At the tip of each arm of a cargo drone a signal lamp shines through a window in a round plastic cover. This part closes the window and spreads the light of an LED board that stands about 15 mm behind it. The cover's skin has an outer radius of 77 mm and is 2.5 mm thick. Its window is 92 mm wide round the curve's chord and 60 mm high, with 4 mm corners, and narrows outward by 1° a side. A row of air vents begins 4 mm below the window. Rain, sun and gravel thrown up by the rotors strike the outside. Each aircraft needs four, which makes 800 a year.

Gravel rules out acrylic, which chips, so the lens is polycarbonate. Sun yellows a plain grade and makes it brittle, so it is moulded in a UV-stabilised opal grade, which also hides the single LEDs. A mould pays at 800 a year and gives the curved, fluted face in one shot.

The pane follows the cover's 77 mm radius and lies flush with it, 0.2 mm clear all round. Its edges have the window's 1° taper, which also frees it from the mould.

It goes in from behind. A flange 1.5 mm thick reaches 2.5 mm past the opening and is bonded to the inside of the skin, so the pane can't fall outward; against a blow from outside the glue alone holds it. The flange stops short of the vents.

Nineteen upright flutes, only 0.3 mm deep, spread the light sideways. They are shallow enough to leave the mould straight outward, even at the curved ends.

The part in CadQuery (millimetres):

```python
"""Pod lens. Fluted opal pane, flush in the cover's window, bonded by its flange."""

import cadquery as cq

COVER_R = 77
COVER_WALL = 2.5
LENS_HALF, LENS_LOW, LENS_HIGH, FLUTES, FLUTE_PITCH = 46, -33, 27, 19, 3.5


def lens_prism(grow):
    y, low, high = LENS_HALF + grow, LENS_LOW - grow, LENS_HIGH + grow
    outline = (
        cq.Sketch()
        .push([(0, (low + high) / 2)])
        .rect(2 * y, high - low)
        .reset()
        .vertices()
        .fillet(4 + grow)
    )
    return cq.Workplane("YZ").workplane(offset=50).placeSketch(outline).extrude(35, taper=1)


def pane(outer, inner, grow):
    ring = cq.Workplane("XY").circle(outer).circle(inner).extrude(50, both=True)
    return ring.intersect(lens_prism(grow), clean=True)


skin = COVER_R - COVER_WALL - 0.05
flange = pane(skin, skin - 1.5, 2.5).cut(lens_prism(-2))
middle = pane(COVER_R, skin, -0.2)
lens = flange.union(middle)

flute = cq.Workplane("XY").cylinder(100, 6).translate((COVER_R + 5.7, 0, 0))
for i in range(FLUTES):
    angle = FLUTE_PITCH * (i - (FLUTES - 1) / 2)
    lens = lens.cut(flute.rotate((0, 0, 0), (0, 0, 1), angle))

result = lens
```
